Staff read a robot's liquid level through an upright slot in the cabinet's front cover, with the translucent tank behind it. The slot has to be closed against splashes without hiding the level.

- Slot: 12 mm wide, 274 mm long, with round ends, in an ABS cover 3.3 mm thick. Its centre is the datum.
- The cover's inner face is flat round the slot. The tank stands at least 9 mm behind that face within 13 mm of the centre line.
- The top of the slot is the full mark and must stay visible.
- The front is wiped with disinfectant and may be pressed with a finger.
- Nothing may stand out from the cover's front.
- 300 a year.

A clear strip behind the slot is enough. I cut it by laser from 2 mm PETG sheet, which needs no tool. Acrylic would leave cleaner edges but does not suit the wiping: the alcohol in many disinfectants crazes it, most readily where the laser or a finger's push has stressed it, and crazes would hide the level. PETG withstands the wiping, and its rougher edges lie hidden behind the cover.

It is 26 × 288 mm, so it laps the slot by 7 mm all round. That lap is the land for the adhesive, and it lies wholly outside the opening, so the full mark stays in view. Fixed on the inside, the pane leaves the cover's front free, and a finger presses it towards the tank only across a 12 mm gap. At 2 mm it keeps at least 7 mm from the tank. The corners are rounded to 6 mm.

CAD program (FreeCAD, mm):

```python
"""Sight pane."""

import FreeCAD as App
import Part
from FreeCAD import Vector

SIGHT_W = 12
SIGHT_Z0 = 724
SIGHT_Z1 = 998
SIGHT_LAP = 7
SIGHT_T = 2  # PETG sheet; disinfectant would craze acrylic


def centred(w, h, t, r):
    """A sheet centred on the origin, its upright edges rounded by r."""
    sheet = Part.makeBox(w, h, t, Vector(-w / 2, -h / 2, 0))
    upright = [e for e in sheet.Edges if e.BoundBox.ZLength > t / 2]
    return sheet.makeFillet(r, upright)


pane = centred(SIGHT_W + 2 * SIGHT_LAP, SIGHT_Z1 - SIGHT_Z0 + 2 * SIGHT_LAP, SIGHT_T, 6)

result = pane
Part.show(result)
```
